This deck is the middle floor of a measuring instrument and holds a vertical shaft's lower air bearing in line with the upper one. From the centre of its upper face (x right, y back, mm) it takes the bearing housing, 84 diameter with four M6 on a 98 circle at 45°; post spigots, 16 by 5, from above and below at (±142, ±106), with an M10 stud through each seat to join the posts; rails, M6, at (±68, −93 and −115); brackets, M5, at (±149, ±11), (105.6, 54 and 76) and (±10, 111); a gate, M3, at (±12, 150); and a manifold, M5 from below, at (−124 and −32, 146), with air inlets between. It fits a shell 326 square inside with R23 corners, fixed by M4 at the back at x = ±131, past nuts 8 wide and 2 high at x = ±112; hoses pass through, the bearing pushes sideways with 205 N, each post with 700 N, and 20 are needed a year.

The job is alignment, so the accurate features are kept few. I cut the deck by laser from 12 mm S235 plate, then bore the 84 mm housing seat and the four 16 mm post seats in one set-up; a laser edge is too rough to locate a bearing.

Twelve millimetres takes a 5 mm spigot from each side with 2 mm between them, and gives the M6 screws two diameters of thread. It also leaves room for M4 threads in the back edge.

That edge bears on the shell, so its screws pull metal to metal; the other three sides stand 0.5 mm clear. Two round notches let the shell's nuts slide past. A slot 74 by 14 mm clears the manifold's inlets, and three of the five larger windows pass hoses and a cable. The other two, at the front left and front middle, carry none and save 0.8 kg. Zinc plating protects the steel.

The part in CadQuery (millimetres):

```python
"""Middle deck."""

from math import cos, radians, sin, tan
import cadquery as cq

CABINET, CABINET_R = 330, 25
HALF = CABINET / 2
SHELL_T = 2
INSIDE = HALF - SHELL_T
PANEL_SCREW_X = 112
SHELL_SCREW_X = 131
DECK_T, DECK_PLAY = 12, 0.5
POSTS = [(142, -106), (142, 106), (-142, 106), (-142, -106)]
SPIGOT_D = 16
HOUSING_D = 84
HOUSING_SCREW_R = 49
ARM_W = 16
SWING = 3
SMALL_L = 47
SMALL_WH = 6
SMALL_STROKE = 10
BRACKET_SCREWS = [(-26, -11), (-26, 11)]
EXCITER_R, PUSHER_D, PUSHER_L = 65, 10, 12
PUSHER_TIP = (ARM_W / 2 + PUSHER_D / 2 - EXCITER_R * sin(radians(SWING))) / cos(radians(SWING)) - PUSHER_D / 2 + SMALL_STROKE
VEE_APEX = 27
VEE_ANGLE = 30
SHOE_T = 3
SHOE_NECK = 18
NOSE_L = 10
NOSE_R = 4
CAGE_GAP = 8
SHOE_L, NOSE_SEAT = SHOE_NECK + SHOE_T + NOSE_L, VEE_APEX + NOSE_R / sin(radians(VEE_ANGLE)) - NOSE_R
SMALL_TIP = SMALL_L + SMALL_WH
CAGE_X = NOSE_SEAT + CAGE_GAP + SHOE_L + SMALL_TIP
# exciter and the two cage cylinders: x, y and -1 where turned by 180 degrees
STATIONS = [(PUSHER_TIP + PUSHER_L + SMALL_TIP, EXCITER_R, -1), (CAGE_X, 0, -1), (-CAGE_X, 0, 1)]
BRACKET_SPOTS = [(x + s * a, y + s * b) for x, y, s in STATIONS for a, b in BRACKET_SCREWS]
STOP_Y = 111
STOP_SCREWS = [(-10, STOP_Y), (10, STOP_Y)]
GATE_Y = 150
GATE_EARS = [(-12, GATE_Y), (12, GATE_Y)]
MANIFOLD_AT = (-78, 146)
MANIFOLD_SCREWS = [(MANIFOLD_AT[0] + x, MANIFOLD_AT[1]) for x in (-46, 46)]
FLANGE_T = 10
BOX_Y = -HALF - 2 - FLANGE_T
TUB_DEPTH = 102
RAIL_X = 68
RAIL_T = 4
RAIL_SCREWS = (22, 44)
RAIL_Y = BOX_Y + TUB_DEPTH + RAIL_T
RAIL_SPOTS = [(x, RAIL_Y - s) for x in (-RAIL_X, RAIL_X) for s in RAIL_SCREWS]
NUT_NOTCHES = [(x, INSIDE + 2) for x in (-PANEL_SCREW_X, PANEL_SCREW_X)]  # the shell's clinch nuts slide past
WINDOW_R = 12
MIDDLE_WINDOWS = [(82, 133, 70, 36), (-90, 68, 64, 60), (112, -54, 66, 44), (-112, -54, 66, 44), (0, -110, 84, 70)]
TAP_D, TAP_PITCH, TAP_DEPTH = 4, 0.7, 9  # shell screws


def rounded_plate(x, y, w, h, r):
    return (
        cq.Workplane("XY")
        .box(w, h, DECK_T, centered=(True, True, False))
        .edges("|Z")
        .fillet(r)
        .translate((x, y, -DECK_T))
    )


# The back edge bears on the shell; the other three stand clear of it.
deck = rounded_plate(0, DECK_PLAY / 2, 2 * (INSIDE - DECK_PLAY), 2 * INSIDE - DECK_PLAY, CABINET_R - SHELL_T)
for x, y, w, h in MIDDLE_WINDOWS:
    deck = deck.cut(rounded_plate(x, y, w, h, WINDOW_R))

deck = (
    cq.Workplane("XY")
    .add(deck.val())
    .pushPoints([MANIFOLD_AT]).slot2D(74, 14).cutBlind(-DECK_T)
    .pushPoints(NUT_NOTCHES).hole(14)
    # bush housing H7 and post seats, bored in one set-up
    .pushPoints([(0, 0)]).hole(HOUSING_D)
    .pushPoints(POSTS).hole(SPIGOT_D)
    # bush housing and rails
    .polarArray(HOUSING_SCREW_R, 45, 360, 4).hole(6)
    .pushPoints(RAIL_SPOTS).hole(6)
    # brackets
    .pushPoints(BRACKET_SPOTS + STOP_SCREWS).hole(5)
    # gate
    .pushPoints(GATE_EARS).hole(3)
    # manifold
    .pushPoints(MANIFOLD_SCREWS).hole(5.5)
)

# shell screws
core_r = (TAP_D - TAP_PITCH) / 2
drilled = TAP_DEPTH + 3 * TAP_PITCH
for x in (-SHELL_SCREW_X, SHELL_SCREW_X):
    tapped = (
        cq.Workplane("XY", origin=(x, INSIDE, -DECK_T / 2))
        .polyline([
            (0, 0),
            (TAP_D / 2, 0),
            (TAP_D / 2, -TAP_DEPTH),
            (core_r, -TAP_DEPTH),
            (core_r, -drilled),
            (0, -drilled - core_r * tan(radians(31))),
        ])
        .close()
        .revolve(360, (0, 0), (0, 1))
    )
    deck = deck.cut(tapped)

result = deck
```
